Design the roller that guides a small motor-driven carriage along an aluminium rail. The rail's edge is a 90° vee, cut off 1 mm short of its theoretical point, so its tip is a 2 mm flat. The roller's axis is upright and 12 mm from that theoretical point. It turns on two sealed ball bearings, 10 mm bore, 19 mm outside and 5 mm wide, whose inner rings are clamped with a 1.5 mm shim between them. Radial load is 160 N running and 285 N in a jam, at up to 25 mm/s, and the carriage's weight and tipping add up to about 35 N along the axis. A wall stands 28 mm from the axis, and a hexagon 1.5 mm above the upper bearing. Abrasive ceramic slip is about, and the running should be quiet and without grease. Four go on each machine, 200 a year.

Acetal runs dry on aluminium and doesn't rust, and at 200 a year I turn it from rod. The weak spot is the rail, which is bare: slip that beds into the acetal will wear its soft flanks. The rail should be anodised, which slows that wear. The groove and both bearing seats come in one chucking, so they run true to each other.

The roller is 30 mm across and 11.5 mm wide, the width of two bearings and the shim. Its 90° groove has a flat root at 12.75 mm radius. The rail's flat tip comes to 13 mm from the axis, so 0.25 mm stays free and only the flanks carry.

Each seat is 18.93 mm across, a 0.07 mm press on the 19 mm ring. Between the seats I leave a web 1.5 mm thick with a 16.5 mm bore. It sits between the two outer rings, so axial load can't push the roller off either way. The wall between seat and groove root is 3.3 mm. In a jam each bearing takes about 143 N of the radial load. The 35 N along the axis comes in at a flank, whose middle lies 14 mm from the axis and 2 mm off mid-width and pushes at 45°, so it also tips the roller with 35 × (14 + 2) = 560 N·mm. Over the 6.5 mm between the bearings' middles that is 86 N more on one of them. That one sees about 229 N, less than half of this size's static rating, which is upward of 550 N.

CAD program (CadQuery, mm):

```python
"""Roller. Its web lies between the two outer rings, which keep it on both ways."""

import cadquery as cq

ROLLER_D, ROLLER_W, ROLLER_PITCH_R, ROLLER_ROOT, ROLLER_WEB = 30, 11.5, 12, 1.5, 1.5
ROLLER_SEAT_D = 18.93
LIP_D = 16.5

middle, rim, root = ROLLER_W / 2, ROLLER_D / 2, ROLLER_ROOT / 2
flare = rim - ROLLER_PITCH_R
seat_depth = middle - ROLLER_WEB / 2

groove = (
    cq.Workplane("XZ")
    .polyline([
        (rim, middle - flare),
        (rim, middle + flare),
        (ROLLER_PITCH_R + root, middle + root),
        (ROLLER_PITCH_R + root, middle - root),
    ])
    .close()
    .revolve(360, (0, 0, 0), (0, 1, 0))
)

result = (
    cq.Workplane("XY")
    .circle(ROLLER_D / 2)
    .extrude(ROLLER_W)
    .faces("<Z").workplane().hole(ROLLER_SEAT_D, seat_depth)
    .faces(">Z").workplane().hole(ROLLER_SEAT_D, seat_depth)
    .faces("<Z or >Z").edges().chamfer(0.4)
    .faces(">Z").workplane().hole(LIP_D)
    .cut(groove)
)
```
